- A rubber shaft seal keeps grease in a robot's wrist joint and grinding grit out. It can't run on the cast aluminium hub and needs a track of its own.
- Datum: the hub's end face; distances run back from it.
- Hub: a spigot 56 mm across and 7.5 mm long, ending at a shoulder.
- Seal: for a 60 mm shaft, lying from 1 to 5 mm behind the end face.
- A bearing's inner ring, 62 mm across, is clamped on the end face and must bear on the hub alone.
- Motion: swings of up to ±140° at up to 340°/s, or 0.18 m/s at the lip.
- The track must not come loose when the joint warms up.
- 1,500 a year.

Grit caught under the lip wears the track, so the track must be hard and smooth. 100Cr6 is turned, hardened and then ground. It is ground without lead, because spiral marks would pump grease past the lip as the joint swings.

The outside is 60 mm to suit the seal. The bore is 55.92 mm, 0.08 mm smaller than the spigot, so the sleeve is held by its press fit alone. When the joint warms, the aluminium grows more than the steel and the grip tightens. Even on a rigid hub the fit would stretch the ring by only 0.14%, about 300 MPa.

The wall is about 2 mm. The sleeve is 7.2 mm long on a 7.5 mm spigot. Pushed home to the shoulder, it ends 0.3 mm short of the end face, so the bearing rests on the hub. The chamfered edges help it start on the spigot and spare the lip when the seal goes over.

CAD program (build123d, mm):

```python
"""Seal sleeve."""

import math
from collections import namedtuple
from build123d import *

STOCK = 3
LEAD = 0.5
TIGHT = 0.02  # interference of a bearing seat; half of it up to 30 across
PITCH = {3: 0.5, 4: 0.7, 5: 0.8, 6: 1, 8: 1.25, 10: 1.5, 12: 1.75, 16: 2}


def up(z, x=0, y=0):
    return Plane((x, y, z), (1, 0, 0), (0, 0, 1))


def outline(corners):
    """A face through corners (u, v) or (u, v, radius)."""
    if isinstance(corners, Face):
        return corners
    if sum(a[0] * b[1] - a[1] * b[0] for a, b in zip(corners, corners[1:] + corners[:1])) < 0:
        corners = corners[::-1]
    points, turns = [Vector(*c[:2]) for c in corners], []
    for k, (p, corner) in enumerate(zip(points, corners)):
        a, b = (points[k - 1] - p).normalized(), (points[(k + 1) % len(points)] - p).normalized()
        r, half = corner[2] if len(corner) > 2 else 0, math.radians(a.get_angle(b)) / 2
        turns.append((p + a * r / math.tan(half), p + (a + b).normalized() * (r / math.sin(half) - r), p + b * r / math.tan(half)) if r else (p,))
    edges = []
    for turn, following in zip(turns, turns[1:] + turns[:1]):
        if len(turn) > 1:
            edges.append(Edge.make_three_point_arc(*turn))
        if (following[0] - turn[-1]).length > 1e-6:
            edges.append(Edge.make_line(turn[-1], following[0]))
    return Face(Wire(edges))


def prism(plane, shape, height):
    return Solid.extrude(plane * outline(shape), plane.z_dir * height)


def spun(plane, points):
    """A body of revolution about the plane's normal, through (radius, height) or (radius, height, corner radius)."""
    return plane * Solid.revolve(Plane.XZ * outline(points), 360, Axis.Z)


CENTRE = ((0, 0),)
Bore = namedtuple("Bore", "d depth at top fit island led", defaults=(CENTRE, 0, False, 0, False))  # fit: H7, chamfered at top unless it is led by a slightly wider bore; island: a spigot left in its middle
Pocket = namedtuple("Pocket", "shape depth")
Drill = namedtuple("Drill", "d depth at top sink", defaults=(CENTRE, 0, 0))
Tap = namedtuple("Tap", "d depth at top", defaults=(CENTRE, 0))
Ream = namedtuple("Ream", "d depth at top", defaults=(CENTRE, 0))
HEADROOM, POINT = 18, math.tan(math.radians(20))  # cleared above each face; cone of a 140 degree drill


def pilot_hole(f):
    """Diameter and full depth of the hole that is drilled for a feature."""
    if isinstance(f, Tap):
        return round(f.d - PITCH[f.d] + 0.01, 1), f.depth + 2 * PITCH[f.d]
    return (f.d - 0.2, f.depth + 1) if isinstance(f, Ream) else (f.d, f.depth)


def cutter(f):
    """Half the section of what a round feature takes away."""
    r = f.d / 2
    if isinstance(f, Bore) and f.island:
        inner = f.island / 2
        return [(inner - LEAD, HEADROOM), (r, HEADROOM), (r, -f.depth), (inner, -f.depth), (inner, -f.top - LEAD), (inner - LEAD, -f.top)]
    if isinstance(f, Bore):
        mouth = [(r + LEAD, HEADROOM), (r + LEAD, -f.top), (r, -f.top - LEAD)] if f.fit and not f.led else [(r, HEADROOM)]
        return [(0, HEADROOM), *mouth, (r, -f.depth), (0, -f.depth)]
    (d, depth), top = pilot_hole(f), STOCK - f.top
    if isinstance(f, Drill):
        wall = [(f.sink / 2, top), (f.sink / 2, -f.top), (r, r - f.sink / 2 - f.top)] if f.sink else [(r, top)]
    else:
        wall = [(r, top), (r, -f.top - f.depth), (d / 2, -f.top - f.depth)]
    return [(0, top), *wall, (d / 2, -f.top - depth), (0, -f.top - depth - POINT * d / 2)]


def machine(sides):
    """Cuts the features from the part that is being built."""
    for plane, features in sides.values():
        for f in features:
            if isinstance(f, Pocket):
                add(prism(plane.offset(-f.depth), f.shape, f.depth + HEADROOM), mode=Mode.SUBTRACT)
            else:
                add([plane * spun(up(0, *p), cutter(f)) for p in f.at], mode=Mode.SUBTRACT)


Turned = namedtuple("Turned", "start outside inside edge", defaults=(LEAD,))  # steps of (diameter, where it ends along z); inside, a diameter of 0 is solid


def contours(piece):
    """Outer and inner line of a turned piece as (radius, z), every outside corner chamfered."""
    def steps(rows):
        return [p for (d, end), begin in zip(rows, [piece.start, *(z for _, z in rows)]) for p in ((d / 2, begin), (d / 2, end))]

    outer, inner = steps(piece.outside), steps(piece.inside)
    loop, broken = outer + inner[::-1], []
    for before, p, after in zip(loop[-1:] + loop, loop, loop[1:] + loop[:1]):
        convex = (p[0] - before[0]) * (after[1] - p[1]) - (p[1] - before[1]) * (after[0] - p[0]) > 0
        c = min(piece.edge, 0.4 * math.dist(p, before), 0.4 * math.dist(p, after))
        broken.append([tuple(a + (b - a) * c / math.dist(p, q) for a, b in zip(p, q)) for q in (before, after)] if convex and p[0] else [p])
    return sum(broken[:len(outer)], []), sum(broken[len(outer):], [])[::-1]


def half_section(piece):
    outer, inner = contours(piece)
    return Plane.XZ * outline(outer + inner[::-1])


TRACK_W = 7.5
SEAL_SLEEVE = Turned(-TRACK_W, [(60, -0.3)], [(56 - 4 * TIGHT, -0.3)])  # the hard track of the J5 seal
piece = SEAL_SLEEVE
sides = None

with BuildPart() as part:
    revolve(half_section(piece))
    machine(sides or {})

result = part.part
```
